- Hangs two plunger switches under a furnace's deck. A striker on the rising ram presses both as the furnace shuts, and only then may the heaters be live.
- Datum: ram's axis and deck's underside; x right, y back, depth down.
- Deck threads, M4: (−53, −62) and (−31, −62).
- The switches, each 28 wide, 10.3 thick and 16 high, stand one behind the other, the first with its front at y −49. Plungers point down at x 0, in the middle of each case's thickness.
- Two M3 screws pass through both: x −20.2, depth 15.5; x 2, depth 5.2. Their height must be adjustable by 1.5 either way.
- The striker points forward at x 0. Its Ø5.5 head reaches y −50, and its centre rises to depth 22.5.
- Each plunger pushes up with 2 N.
- 400 a year.

The deck offers threads to the left of the ram, but the switches belong in front of it. So the bracket is one 2 mm sheet of 5052-H32, laser-cut and bent once: a 36 mm wide hanger with a 20 mm flange, and a flat ear that runs 33 mm sideways.

The ear ends 0.3 mm below the deck. A relief 3 mm wide and 8 deep parts it from the flange; the bend reaches 4 mm down, so the ear stays flat for the switches.

The striker's head comes 1 mm into the sheet's plane. A notch, open to the lower edge and the ear's end, stops at depth 15, and the head's top at 19.7, so they stay 4.7 mm apart.

Upright slots, 3.4 mm wide with 3 mm of travel, set both switches together. The flange's holes are Ø5, for some sideways setting.

Plunger forces twist the ear by 2 × 6.2 + 2 × 16.5 = 45 N mm. Between the relief and the lower edge, less a switch screw's slot, 11 mm of height is left: 3 × 45 / (11 × 2²) = 3 MPa.

The model, in build123d:

```python
"""Switch bracket. Holds interlock switch and upper limit switch one behind the other over the ram's striker, so that both read the ram itself.
The deck's underside is at z = 215; y = 0 is the sheet's rear face, 49 in front of the ram's axis."""

from build123d import *

def grid(xs, ys, centre=(0, 0)):
    return [(centre[0] + x, centre[1] + y) for x in xs for y in ys]


def row(pitch, count):
    return [pitch * (k - (count - 1) / 2) for k in range(count)]


DOWN = (0, 0, -1)
ON_BASE = (Align.CENTER, Align.CENTER, Align.MIN)
CLEARANCE = {3: 3.4, 4: 4.5, 5: 5.5, 6: 6.6}
DECK_TOP = 225
DECK_T = 10
DECK_Z = DECK_TOP - DECK_T
PLAY = 0.3  # between ear and deck
STRIP_R = 3
HEAD_Z = 429
PLATE_TOP = 276
CLOSING = HEAD_Z - PLATE_TOP
RAM_Z = 35.5
RAM_FLAT_W = 8
STRIKER_D = 6
STRIKER_Z = RAM_Z + RAM_FLAT_W / 2
RAIL_T = 2
RAIL_W = 36
RAIL_FLANGE = 20
RAIL_HOLE_D = 5
RAIL_HOLES = grid(row(22, 2), (-13,))
BRACKET_X = -42
BRACKET_Z = 191
BRACKET_EAR_X = 9
BRACKET_RELIEF = 3
BRACKET_RELIEF_DEPTH = 8
BRACKET_NOTCH = (24, 18, STRIP_R)  # about its lower edge: the striker rises into it
LIMIT_HOLES = [(-11.1, -2.8), (11.1, -13.1)]
LIMIT_SETTING = 3
PLUNGER_X = 9.1
PLUNGER_H = 2.8
PLUNGER_PRESS = 1.6
SHUT_X = -PLUNGER_X
SHUT_Z = STRIKER_Z + STRIKER_D / 2 + CLOSING + PLUNGER_H - PLUNGER_PRESS
SHUT_SCREWS = [(SHUT_X + x, SHUT_Z - z) for x, z in LIMIT_HOLES]


def facing(places, way):
    """A location at each place, with its z along way."""
    return [Plane(origin=place, z_dir=way).location for place in places]


def holes(places, along, d, depth):
    with Locations(*facing(places, along)):
        Cylinder(d / 2, depth, align=ON_BASE, mode=Mode.SUBTRACT)


def make_hanger(x, bottom):
    """A strip that hangs from the deck by its flange; y = 0 is its rear face."""
    with BuildPart() as hanger:
        with BuildSketch(Plane.YZ.offset(x)) as section:
            Polygon((0, bottom), (0, DECK_Z), (-RAIL_FLANGE, DECK_Z), (-RAIL_FLANGE, DECK_Z - RAIL_T), (-RAIL_T, DECK_Z - RAIL_T), (-RAIL_T, bottom), align=None)
            fillet(section.vertices().sort_by_distance((0, DECK_Z, 0))[0], 2 * RAIL_T)
            fillet(section.vertices().sort_by_distance((-RAIL_T, DECK_Z - RAIL_T, 0))[0], RAIL_T)
        extrude(amount=RAIL_W / 2, both=True)
        holes([(x + across, y, DECK_Z) for across, y in RAIL_HOLES], DOWN, RAIL_HOLE_D, RAIL_T)
    return hanger.part


hanger, right = make_hanger(BRACKET_X, BRACKET_Z), BRACKET_X + RAIL_W / 2
with BuildPart() as bracket:
    add(hanger)
    with BuildSketch(Plane.XZ):
        with Locations((right, BRACKET_Z)):
            Rectangle(BRACKET_EAR_X - right, DECK_Z - PLAY - BRACKET_Z, align=Align.MIN)
        with Locations((right + BRACKET_RELIEF / 2, DECK_Z)):
            SlotOverall(2 * BRACKET_RELIEF_DEPTH, BRACKET_RELIEF, rotation=90, mode=Mode.SUBTRACT)
        with Locations((0, BRACKET_Z)):
            RectangleRounded(*BRACKET_NOTCH, mode=Mode.SUBTRACT)
        with Locations(*SHUT_SCREWS):
            SlotCenterToCenter(LIMIT_SETTING, CLEARANCE[3], rotation=90, mode=Mode.SUBTRACT)
    extrude(amount=RAIL_T)

result = bracket.part
```
